Behind the rear cross beam of a field robot, a cross tube carries one side of the engine pack, and two short arms hold that tube. Design the arm. It starts at the beam's flat rear face, whose upper edge is rounded to a radius of 8 mm, and the 60 mm wide cross tube lies on top of it, its centre line 180 mm behind that face and its underside level with the beam's top. Each arm carries up to 1.5 kN at rest, with shocks of three times that. Hoses cross below, so everything lower than 65 mm under the beam's top must stay free. Outdoor use, mud and washing; four are needed a year.

A shock puts 4.5 kN on the arm, 180 mm from its root: 810 N m. Hollow section 80 wide, 60 high and 4 thick has, with its rounded edges, a section modulus of about 18,700 mm³, so it sees 43 MPa, low for S355 and kind to the weld at its root. The 60 mm height keeps it above the hoses; the 80 mm width wins back stiffness and gives long seams on beam and cross tube.

The length of 210 mm ends flush with the far side of the cross tube: 180 plus half of its 60. Both ends are sawn square and there are no holes, so a saw cut is all the work. The beam's rounded edge leaves a groove at the end of the arm's top wall, 1 mm wide at the wall's underside and 8 mm at its top. That seam takes the pull, so the groove must be welded full. For four a year, a folded bracket would only add steps.

The model, in CadQuery:

```python
"""Stub. z runs along the arm, away from the beam, and y is up. The origin is the arm's middle, 105 behind the beam's rear face and 30 under its top."""

import cadquery as cq

W, H, WALL, LENGTH = 80, 60, 4, 210


def tube(w, h, wall, length):
    """Hollow section EN 10219 along z, about its middle."""
    outer = cq.Workplane("XY").box(w, h, length).edges("|Z").fillet(2 * wall)
    inner = cq.Workplane("XY").box(w - 2 * wall, h - 2 * wall, length).edges("|Z").fillet(wall)
    return outer.cut(inner)


beam = tube(W, H, WALL, LENGTH)

result = beam
```
